- Closes the gear end of a small servo and carries the upper ends of its shafts. Datum: output axis x 0, seam z 0, outward positive; mm.
- Seam outline 39.7 × 19.7, x from −9.85 to 29.85. The mating lip stands up to 2 high, 0.95 inside that outline.
- End face at z 12; the horn's seat at z 13.5.
- Output bearing 6 × 10 × 3 at z 9.6 to 12.6, up to 130 N.
- Two bushes, Ø3.54 × 1.7, from z 9.5 at x 10.85 and 19.85, up to 200 N.
- Moving below: a Ø14.8 wheel at x 10.85, z 7.15 to 9.15; a Ø17.3 wheel at x 0 and a Ø10.4 hub at x 19.85, both up to z 6.6.
- Four 2 mm case screws at x −7.9 and 27.9, y ±7.9; heads Ø3.4 × 1.3, sunk below the face.
- Bracket's 2 mm tapping screws: x 6.5 (y ±8), 20 and 23 (±7), 27 (0).
- Dry indoor use; 50,000 a year.

The bearing ends 0.6 mm beyond the end face, so the horn's seat becomes a 13 mm boss that houses it. The boss leaves a lip of 0.8 to 0.9 mm over the bearing, with a 6.3 mm hole for the shaft. The seat is 9.96 mm for a light press, in a ring 12.4 mm across.

I mould the cover in PA6-GF30, drawn along the shaft: 0.9 mm walls, a 1.5 mm roof and half a degree of draft. The four screw holes, 10 mm deep, and the pads at the corners and sides have the same draft: straight, they would lack that half degree and drag on the core as the cover is pushed off. It opens the holes from 2.15 mm under the heads to 2.32 mm at the seam, where 0.8 mm of wall is left round them. Between the lead-ins a bush bears on 0.9 mm of its seat; at 200 N that is 200 / (3.5 × 0.9) = 63 MPa, which the glass-filled nylon carries. A 1.2 mm rib ties bearing ring and bush bosses together.

The roof is too thin for tapping screws, so pads behind it take pilot holes of 1.6 mm, 3.5 and 4.5 deep. The pads are cut away round the moving wheel with 0.2 mm to spare. Corner notches 2 mm deep sink the case screws' heads.

The part in build123d (millimetres):

```python
"""Gear cover, drawn in the servo's frame: z 0 is the servo's rear face, so the brief's seam lies at z 28.5 and the end face at z 40.5."""

from math import acos, atan, cos, pi, radians, sqrt, tan
from build123d import *

CASE_L, CASE_W, CASE_H = 40, 20, 40.5
AXIS_IN = 10  # output axis from the near end
CASE_X = CASE_L / 2 - AXIS_IN
REAR_SEAM, FRONT_SEAM = 11.5, 28.5
DRAFT = 0.5  # the case is widest at the rear seam
EDGE_R = 1.5
HOLE_BREAK = 0.1
BEVEL_H, BEVEL_IN = 1.5, 0.8
BOSS_D, BOSS_H, BOSS_DRAFT, BOSS_R = 13, 1.5, 15, 0.25
SCREW_IN = 2.1  # case screws from the sides
SCREW_Y = CASE_W / 2 - SCREW_IN
SCREWS = [(CASE_X + sx * (CASE_L / 2 - SCREW_IN), sy * SCREW_Y) for sx in (-1, 1) for sy in (-1, 1)]
NOTCH_DEPTH, NOTCH_REACH, NOTCH_R, NOTCH_DRAFT = 2, 2.3, 1.6, 2  # corner notches; reach from the screw's axis
PILOT_D = 1.6  # for the brackets' 2 mm tapping screws
SIDE_PILOT_X, SIDE_PILOT_Y, SIDE_PILOT_L = 6.5, 8, 3.5
BRACKET_X, BRACKET_R, BRACKET_STEP, BRACKET_PILOT_L = 20, 7, 3, 4.5  # a bracket's 14 mm hole circle
BRACKET_PILOTS = [(BRACKET_X + BRACKET_R, 0)] + [(BRACKET_X + dx, sy * BRACKET_R) for dx in (0, BRACKET_STEP) for sy in (-1, 1)]
DIMPLE_X, DIMPLE_D, DIMPLE_DEPTH = 16, 2, 0.3
PIP_D, PIP_H = 0.7, 0.2  # in the dimple
WALL = 0.9
FLOOR = 1.5
WELL_DEPTH = 3
DECK_TOP = FRONT_SEAM - WELL_DEPTH
ROOF_Z = CASE_H - FLOOR
COLUMN_R = 2
CORE_R = 0.3
ROOT_R = 0.25
SCREW_HOLE_D = 2.15
FIT = 0.05  # how far above or below a height floor_edges looks for a face
LEAD_IN = 0.3
RIB_T = 1.2
PAD_WALL = 0.8  # round and under pilot holes
BEARING_RING_D, SHAFT_HOLE_D, SEAT_RELIEF = 12.4, 6.3, 0.1
STAGES = {1: (0.3, (10, 0.35, 0.018), (52, -0.35, 0.07)),
          2: (0.3, (12, 0.35, 0.018), (48, -0.35, 0.07)),
          3: (0.3, (12, 0.35, 0.018), (48, -0.35, 0.07)),
          4: (0.5, (10, 0.4, 0.018), (33, -0.2, 0.045))}
PRESSURE_ANGLE = 20
INFEED = 0.024  # of the hob past full depth: it clears the mate's tips, and gives part of the thinning


class Teeth:
    """Involute teeth as a hob cuts them, 2.25 modules deep and the infeed more."""

    def __init__(self, module, count, shift, thinning):
        self.module, self.count, self.shift, self.thinning = module, count, shift, thinning
        self.mesh_r = module * (count / 2 + shift)
        self.tip_d = 2 * (self.mesh_r + module)
        self.root_d = self.tip_d - 4.5 * module - 2 * INFEED
        self.base_d = module * count * cos(radians(PRESSURE_ANGLE))

    def flank(self, steps=4, to_d=None):
        """(radius, half the tooth's angle) from the root's fillet to the tip, or to a smaller diameter."""
        angle = radians(PRESSURE_ANGLE)
        thickness = self.module * (pi / 2 + 2 * self.shift * tan(angle)) - self.thinning
        half = thickness / (self.module * self.count) + tan(angle) - angle
        foot, tip = (tan(acos(self.base_d / d)) for d in (max(self.root_d + 0.6 * self.module, self.base_d), to_d or self.tip_d))
        rolls = [foot + (tip - foot) * k / steps for k in range(steps + 1)]
        return [(self.base_d / 2 * sqrt(1 + t * t), half - t + atan(t)) for t in rolls]


PINION = {k: Teeth(m, *pinion) for k, (m, pinion, wheel) in STAGES.items()}
WHEEL = {k: Teeth(m, *wheel) for k, (m, pinion, wheel) in STAGES.items()}
CENTRES = {k: PINION[k].mesh_r + WHEEL[k].mesh_r for k in STAGES}
LONG_PIN_X = CENTRES[4]
GEAR_2_X = LONG_PIN_X + CENTRES[3]
BUSH_L = 1.7
BUSH_PROUD = 0.2
BUSH_BOSS_D = 6
BUSH_SEAT_D = 3.5
HUB_L = 0.25
END_PLAY, PASS = 0.1, 0.55  # at each face that a gear runs on; between faces of gears that pass each other
GAP = 0.2
FLOAT = 0.15
WHEEL_1_W, WHEEL_2_W, WHEEL_3_W, OUTPUT_W = 1, 1.3, 2, 5.5
OVERLAP = 0.15  # of a pinion's teeth past its mate's face
GEAR_1_Z = DECK_TOP + BUSH_PROUD + END_PLAY
WHEEL_1_Z = GEAR_1_Z + HUB_L
WHEEL_2_Z = WHEEL_1_Z + WHEEL_1_W + PASS
GEAR_3_Z = WHEEL_2_Z + WHEEL_2_W + PASS
WHEEL_4_Z = GEAR_3_Z + OVERLAP
WHEEL_3_Z = WHEEL_4_Z + OUTPUT_W + PASS
GEARS_TOP = WHEEL_3_Z + WHEEL_3_W + HUB_L
COVER_BUSH_Z = GEARS_TOP + END_PLAY
PAD_Z = WHEEL_4_Z + OUTPUT_W + FLOAT + GAP  # the cover's pads end above the output wheel
BEARING_W = 3
RING_T = 0.45
COVER_SEAT_D = 9.96
UPPER_BEARING_Z = COVER_BUSH_Z + END_PLAY
UP = (Align.CENTER, Align.CENTER, Align.MIN)
DOWN = (Align.CENTER, Align.CENTER, Align.MAX)


def level(z):
    return Plane.XY.offset(z)


def lean(z):
    """How far the draft has drawn the case's sides in at height z."""
    return abs(z - REAR_SEAM) * tan(radians(DRAFT))


def case_outline(z, inset=0):
    inset += lean(z)
    with BuildSketch(level(z)) as outline:
        with Locations((CASE_X, 0)):
            RectangleRounded(CASE_L - 2 * inset, CASE_W - 2 * inset, EDGE_R - inset)
    return outline.sketch


def corner_squares(z, reach, radius, screws=SCREWS, side=8):
    """A square at each screw that reaches so far inward from it and runs out past the case's corner."""
    with BuildSketch(level(z)) as squares:
        out = side / 2 - reach
        with Locations([(x + (out if x > CASE_X else -out), y + (out if y > 0 else -out)) for x, y in screws]):
            RectangleRounded(side, side, radius)
    return squares.sketch


def cover_room(z, inset=0, rounded=True):
    """The inside of a cover at its rim: within the wall, round the four screw columns."""
    wall = WALL + lean(z) + inset
    with BuildSketch(level(z)) as room:
        with Locations((CASE_X, 0)):
            Rectangle(CASE_L - 2 * wall, CASE_W - 2 * wall)
        add(corner_squares(0, COLUMN_R + inset, COLUMN_R + inset), mode=Mode.SUBTRACT)
        if rounded:
            round_corners(CORE_R)
    return room.sketch


def round_corners(radius):
    """Rounds every outside corner of the sketch in hand."""
    offset(amount=-radius)
    offset(amount=radius)


def drafted(sketch, height, angle=DRAFT):
    """A level sketch drawn up by height, or down if that is negative, narrowing by the draft."""
    faces = [face if face.normal_at().Z > 0 else -face for face in sketch.faces()]
    solids = [Solid.extrude_taper(face, (0, 0, abs(height)), angle) for face in faces]
    return solids if height > 0 else [solid.mirror(level(faces[0].center().Z)) for solid in solids]


def floor_edges(part, z):
    """The edges of the largest level face at height z."""
    return part.faces().filter_by(Plane.XY).filter_by_position(Axis.Z, z - FIT, z + FIT).sort_by(SortBy.AREA)[-1].edges()


def blind_seat(d, depth):
    """Sinks a flat-bottomed hole with a lead-in at each place in hand."""
    Cylinder(d / 2, depth, align=DOWN, mode=Mode.SUBTRACT)
    Cone(d / 2, d / 2 + LEAD_IN, LEAD_IN, align=DOWN, mode=Mode.SUBTRACT)


def pilot_hole(d, depth):
    """Sinks a pilot hole with a broken edge at each place in hand."""
    Cylinder(d / 2, depth, align=DOWN, mode=Mode.SUBTRACT)
    Cone(d / 2, d / 2 + HOLE_BREAK, HOLE_BREAK, align=DOWN, mode=Mode.SUBTRACT)


bearing_top = UPPER_BEARING_Z + BEARING_W
boss_z = COVER_BUSH_Z + BUSH_PROUD
pad_r = PILOT_D / 2 + PAD_WALL
with BuildPart() as cover:
    extrude(case_outline(FRONT_SEAM), CASE_H - FRONT_SEAM, taper=DRAFT)
    face = cover.faces().sort_by(Axis.Z)[-1]
    chamfer(face.edges(), BEVEL_IN, BEVEL_H, reference=face)
    with BuildSketch(level(CASE_H)):
        Circle(BOSS_D / 2)
    extrude(amount=BOSS_H, taper=BOSS_DRAFT)
    fillet(cover.edges().group_by(Axis.Z)[-1], BOSS_R)
    extrude(cover_room(FRONT_SEAM), ROOF_Z - FRONT_SEAM, taper=DRAFT, mode=Mode.SUBTRACT)

    # Pads under the corner notches and round the pilot holes
    pad_ends = [(PAD_Z, (ROOF_Z - PAD_Z) * tan(radians(DRAFT))), (ROOF_Z, 0)]  # height, and how far the draft has drawn the sides in
    with BuildPart():  # lofted whole, then clipped within the wall
        for screw in SCREWS:
            loft([corner_squares(z, NOTCH_REACH + WALL - inset, NOTCH_R + WALL - inset, [screw], side=8 - 2 * inset).face() for z, inset in pad_ends])
        for s in (-1, 1):
            for z, inset in pad_ends:
                with BuildSketch(level(z)):
                    with Locations((SIDE_PILOT_X, s * (SIDE_PILOT_Y + pad_r))):
                        SlotCenterToCenter(2 * pad_r, 2 * (pad_r - inset), rotation=90)
            loft()
        extrude(case_outline(ROOF_Z, WALL / 2), PAD_Z - ROOF_Z, mode=Mode.INTERSECT)
    with BuildSketch(level(ROOF_Z), mode=Mode.PRIVATE) as deep_pads:
        add(corner_squares(0, pad_r, pad_r, [(BRACKET_X, s * BRACKET_R) for s in (-1, 1)], side=CASE_W))
        with Locations((BRACKET_X + BRACKET_R + pad_r, 0)):
            SlotCenterToCenter(2 * pad_r, 2 * pad_r)
        add(case_outline(ROOF_Z, WALL / 2), mode=Mode.INTERSECT)
    add(drafted(deep_pads.sketch, FLOOR - BRACKET_PILOT_L - PAD_WALL))

    # Bearing ring and bush bosses, tied by a rib
    with BuildSketch(level(ROOF_Z)):
        Circle(BEARING_RING_D / 2)
        with Locations((LONG_PIN_X, 0), (GEAR_2_X, 0)):
            Circle(BUSH_BOSS_D / 2)
        Rectangle(BRACKET_X + BRACKET_R, RIB_T, align=(Align.MIN, Align.CENTER))
    extrude(amount=boss_z - ROOF_Z)
    fillet(floor_edges(cover, ROOF_Z), ROOT_R)
    room_r, room_h = WHEEL[3].tip_d / 2 + GAP, COVER_BUSH_Z - PAD_Z
    with Locations((LONG_PIN_X, 0, PAD_Z)):  # the third wheel's room between the pads, drafted like them
        Cone(room_r + room_h * tan(radians(DRAFT)), room_r, room_h, align=UP, mode=Mode.SUBTRACT)
    with BuildSketch(Plane.XZ):
        seat_r = COVER_SEAT_D / 2
        Polygon((0, boss_z), (seat_r + LEAD_IN, boss_z), (seat_r, boss_z + LEAD_IN), (seat_r, bearing_top), (seat_r - RING_T, bearing_top),
                (seat_r - RING_T, bearing_top + SEAT_RELIEF), (SHAFT_HOLE_D / 2, bearing_top + SEAT_RELIEF),
                (SHAFT_HOLE_D / 2, CASE_H + BOSS_H), (0, CASE_H + BOSS_H), align=None)
    revolve(axis=Axis.Z, mode=Mode.SUBTRACT)
    with Locations([Pos(x, 0, boss_z) * Rot(180, 0, 0) for x in (LONG_PIN_X, GEAR_2_X)]):
        blind_seat(BUSH_SEAT_D, COVER_BUSH_Z + BUSH_L - boss_z)

    # Corner notches, screw holes, the brackets' pilot holes and the dimple
    add(drafted(corner_squares(CASE_H, NOTCH_REACH, NOTCH_R), -NOTCH_DEPTH, NOTCH_DRAFT), mode=Mode.SUBTRACT)
    hole_l = CASE_H - NOTCH_DEPTH - FRONT_SEAM
    with Locations([(x, y, FRONT_SEAM) for x, y in SCREWS]):  # narrowest under the heads, and drafted toward the seam
        Cone(SCREW_HOLE_D / 2 + hole_l * tan(radians(DRAFT)), SCREW_HOLE_D / 2, hole_l, align=UP, mode=Mode.SUBTRACT)
    with Locations([(SIDE_PILOT_X, s * SIDE_PILOT_Y, CASE_H) for s in (-1, 1)]):
        pilot_hole(PILOT_D, SIDE_PILOT_L)
    with Locations([(x, y, CASE_H) for x, y in BRACKET_PILOTS]):
        pilot_hole(PILOT_D, BRACKET_PILOT_L)
    with Locations((DIMPLE_X, 0, CASE_H)):
        Cone(DIMPLE_D / 3, DIMPLE_D / 2, DIMPLE_DEPTH, align=DOWN, mode=Mode.SUBTRACT)
    with Locations((DIMPLE_X, 0, CASE_H - DIMPLE_DEPTH)):
        Cone(PIP_D / 2, PIP_D / 3, PIP_H, align=UP)

result = cover.part
```
